I need the piece that covers the front of a plywood firewall in a small target aircraft. Ahead of it sits an 11 kW petrol engine, behind it the batteries. It must keep heat and leaking petrol off the wood, including the end grain of four longerons and the floor tenons that come out in that face.

Measure from the body's centreline (y) and the shell seam (z). The surrounding skin's inside is 113 mm from the centreline at the seam, leans in 3 degrees above and below it, and ends at z = 184 and z = -90 with 78 mm corner radii. Four M8 engine bolts pass at y = ±60, z = -24 and 96, each under a 36 mm steel foot. A cable grommet needs a 20 mm hole at (32, 132), a hose grommet 12 mm at (-44, -75). An ignition box is held by 2.9 mm screws into the wood at (0, -6) and (0, 78). We build 200 a year and weight matters.

The wood needs a closed skin that petrol cannot soak through, so this is one flat sheet over the face, with no joints. I take 1 mm aluminium 5052-H32. At about 53,600 mm² it weighs some 140 g, where steel of the same thickness would weigh three times as much. It shields against heat and short flames; it is no barrier to a lasting fire.

The outline follows the skin's inside at a distance of 1 mm, so the sheet drops in without scraping. It covers the tenons and all but the outer millimetre of the longeron ends. That leaves a 1 mm ring of bare wood all round, end grain included, where petrol can soak in and creep behind the sheet, so the sheet alone does not meet the need. So its back is abraded and bonded to the wood with epoxy over the whole face. Once the skin is round it, and before the engine goes on, the 1 mm gap is filled flush with petrol-proof polysulphide sealant, of a grade that doesn't craze the polycarbonate skin. Glue and sealant together add less than 10 g.

Laser cutting makes the outline and all the holes in one setting. The M8 holes are 9 mm, well covered by the 36 mm feet, which press the sheet flat against the wood. The grommet holes are 20 and 12 mm. The two ignition box holes are 3.4 mm, so those screws pass freely and bite only in the plywood. All eight holes are bare wood inside, and petrol creeps under a foot, a grommet's lip or a box that is put on dry. So the bolts, screws and grommets go in wet with the same sealant, with a smear of it under each foot and round the box's screw holes. The drawing below shows the sheet, and its notes call for the bond and the sealant.

CAD program (CadQuery, mm):

```python
"""Firewall facing, drawn flat: X is the body's y, Y is its z, and the thickness runs forward from the wood along Z."""

from math import radians, tan
import cadquery as cq

CLEAR = {2.9: 3.2, 3: 3.4, 4: 4.5, 5: 5.5, 6: 6.6, 8: 9, 12: 12.5}
HALF = 115  # half the width
TOP, BELLY, CORNER, DRAFT, WALL = 186, -92, 80, 3, 2
THRUST_Z = 36
FACING = 1
MOUNT_SQUARE = 120
GROMMET_AT, GROMMET_D, HOSE_GROMMET_AT, HOSE_GROMMET_D = (32, 132), 20, (-44, -75), 12
EAR = (7, 3)  # of every box: hole beyond the case, thickness
IGNITION = (60, 70, 22)


def about(middle, size):
    return middle - size / 2, middle + size / 2


def square(side, x=0, y=0):
    return [(a, b) for a in about(x, side) for b in about(y, side)]


def hull(thickness, inset=0):
    """The section in y and z: two drafted halves with round corners."""
    half, top, belly, lean = HALF - inset, TOP - inset, BELLY + inset, tan(radians(DRAFT))
    side = [(half + belly * lean, belly), (half, 0), (half - top * lean, top)]
    return (
        cq.Workplane("XY")
        .polyline(side + [(-y, z) for y, z in side[::-1]])
        .close()
        .extrude(thickness)
        .edges("|Z")
        .filter(lambda e: abs(e.Center().y) > 1)
        .fillet(CORNER - inset)
    )


def ears(size):
    return [(0, y) for y in about(0, size[1] + 2 * EAR[0])]


def firewall_holes(part, screw_hole):
    return (
        part.faces(">Z")
        .workplane(origin=(0, 0, 0))
        .pushPoints(square(MOUNT_SQUARE, 0, THRUST_Z))
        .hole(CLEAR[8])
        .pushPoints([GROMMET_AT])
        .hole(GROMMET_D)
        .pushPoints([HOSE_GROMMET_AT])
        .hole(HOSE_GROMMET_D)
        .pushPoints([(y, THRUST_Z + z) for y, z in ears(IGNITION)])
        .hole(screw_hole)
    )


# Abrade the back and bond it to the wood with epoxy over the whole face.
# With the skin on, fill the 1 mm gap round the edge flush with polysulphide sealant that doesn't craze polycarbonate.
# Bolts, screws and grommets go in wet with the same sealant, with a smear under each foot and round the box's screw holes.
result = firewall_holes(hull(FACING, WALL + 1), CLEAR[3])
```
